Wheel axle of a small mopping robot. Positions are along the axle from the robot's centre, in mm.

- Two plain bushes, bore 4.25, from ±11.8 to ±18.2.
- Crown gear, bore 3.92, from −11.8 to −4.9. It is pressed on from the negative end and needs a stop at −4.9.
- Drive wheel, bore 3.12, pressed on from −28 to −18.4.
- Slip wheel, bore 4.25, from 20 to 24.5, between 0.8 washers. A Ø7 spring pushes on the outer washer from 32 with 34 N; the inner washer needs a stop at 19.2.
- Stops may be 0.6 thick DIN 6799 clips, size 3.2.
- The housing allows ±34.
- Up to 310 mN·m goes from gear to drive wheel if that wheel jams, and 7 N may stand on one wheel.
- Wet and soapy. 100,000 a year.

Water rules out plain steel, and a pin with a head at this volume suits cold heading from stainless wire. The clip grooves are rolled and the press seats knurled, so little or nothing is cut.

The shaft is Ø4 and 61.2 mm long. From −28 to −18.4 it is thinner, Ø3.2. The gear's 3.92 bore therefore passes that end without scraping over the wheel's knurl, and the step stops the wheel 0.2 mm short of the bush.

The thin end works hardest. A jammed wheel twists it to 16 × 310 / (π × 3.2³) = 48 MPa, and 7 N at the wheel's middle, 5.6 mm out, bends it to 12 MPa. Both are low for this steel.

The head, Ø7.6 × 1.2, backs the Ø7 spring and ends at 33.2, inside the housing. Two grooves, Ø3.2 and 0.65 wide, take the clips that stop the gear and the inner washer.

CAD program (build123d, mm):

```python
"""Axle. The crown passes the thinner tip and is pressed on its knurl up to a clip; the drive wheel is pressed on the tip's knurl up to the step.
The axle stands on its thin end: z = 0 here is -28 in the brief, and z runs toward the head. The knurls aren't drawn."""

from build123d import *

AXLE_MODULE = 0.75
SHIFT = 0.3
SHAFT_TEETH = 10
END_PLAY = 0.2
CHEEK_X = 18
AXLE_D, AXLE_TIP_D, AXLE_TIP_X, AXLE_X, AXLE_HEAD = 4, 3.2, -28, 32, (7.6, 1.2)  # AXLE_X: under its head
AXLE_BUSH_END = CHEEK_X + 0.2
AXLE_STEP_X = -AXLE_BUSH_END - END_PLAY
CLIP = (3.2, 7, 0.6)  # DIN 6799: groove, outside, thickness
WASHER = (4.3, 9, 0.8)  # ISO 7089 M4: bore, outside, thickness
SLIP_FACES = (20, 24.5)  # the slip hub's two ends, each on a washer


def turned(points, mode=Mode.ADD):
    """A profile of (radius, height) points, revolved about z."""
    with BuildSketch(Plane.XZ) as profile:
        Polygon(*points, align=None)
    revolve(profile.sketch, Axis.Z, mode=mode)


def crown_root(module, pinion):
    """How far the roots of a crown's teeth lie from its pinion's axis."""
    return module * (pinion / 2 + SHIFT + 1.25)


def pin_profile(d, length, tip, collar):
    """A pin from z = 0 up. tip: the diameter and length of its thinner end; collar: its diameter, and where it begins and ends."""
    (tip_d, step), (collar_d, z0, z1) = tip, collar
    beyond = [(d / 2, z1), (d / 2, length - 0.4), (d / 2 - 0.25, length)] if z1 < length else []
    return [(0, 0), (tip_d / 2 - 0.25, 0), (tip_d / 2, 0.4), (tip_d / 2, step), (d / 2, step), (d / 2, z0), (collar_d / 2, z0),
            (collar_d / 2, z1 - 0.25), (collar_d / 2 - 0.25, z1), *beyond, (0, length)]


AXLE_L = AXLE_X + AXLE_HEAD[1] - AXLE_TIP_X
AXLE_PROFILE = pin_profile(AXLE_D, AXLE_L, (AXLE_TIP_D, AXLE_STEP_X - AXLE_TIP_X), (AXLE_HEAD[0], AXLE_X - AXLE_TIP_X, AXLE_L))
CLIP_X = (SLIP_FACES[0] - WASHER[2] - CLIP[2], -crown_root(AXLE_MODULE, SHAFT_TEETH))  # behind the clutch, and before the crown
AXLE_GROOVES = [(x - AXLE_TIP_X, x - AXLE_TIP_X + CLIP[2] + 0.05) for x in (CLIP_X[0], CLIP_X[1] - 0.05)]  # for DIN 6799 3.2

with BuildPart() as axle:
    turned(AXLE_PROFILE)
    for z0, z1 in AXLE_GROOVES:
        turned([(CLIP[0] / 2, z0), (AXLE_D, z0), (AXLE_D, z1), (CLIP[0] / 2, z1)], Mode.SUBTRACT)

result = axle.part
```
